Two wooden frames of a folding toy robot turn on this shaft, through some 35 to 75 degrees, once or twice a second. Measured from the robot's middle, each side has one plate from 9.5 to 12 mm and one of the other frame from 12.5 to 15 mm, all with 2.25 mm holes. Outside the plates a soft push-on bush, 3 mm long with a 1.8 mm bore, keeps the shaft in place at each end, with about 0.15 mm of play. With a hand resting on the robot, neighbouring plates pull against each other with up to 25 N a side. A child pushes it in by hand. 50,000 a year.

The 2.25 mm holes call for a 2 mm shaft: it turns freely, and the 1.8 mm bushes grip it. The plates on each side have their middles 3 mm apart, so 25 N bends it with 75 N mm, which is 95 MPa in 2 mm round. Drawn C45 wire takes that easily, and its drawn surface is smooth enough to run in wood. It only has to be cut to length and chamfered at both ends, then tumbled and zinc plated.

Over the plates it is 30 mm, and two bushes with their play make 36.3 mm. At 40 mm long the shaft stands 1.85 mm out of each bush, so a child can see that the bush is fully on and has something to push against when taking it off.

Both ends have a 0.2 mm chamfer, which finds the holes through four plates and opens the soft bushes without cutting them.

The model, in FreeCAD:

```python
"""Hinge shaft, along z from one end; the robot's middle is at z = 20."""

import FreeCAD as App
import Part
from FreeCAD import Vector

SHAFT_D, SHAFT_CHAMFER = 2, 0.2
HINGE_L = 40
length = HINGE_L

rod = Part.makeCylinder(SHAFT_D / 2, length)
rims = [e for e in rod.Edges if isinstance(e.Curve, Part.Circle)]
rod = rod.makeChamfer(SHAFT_CHAMFER, rims)

result = rod
Part.show(result)
```
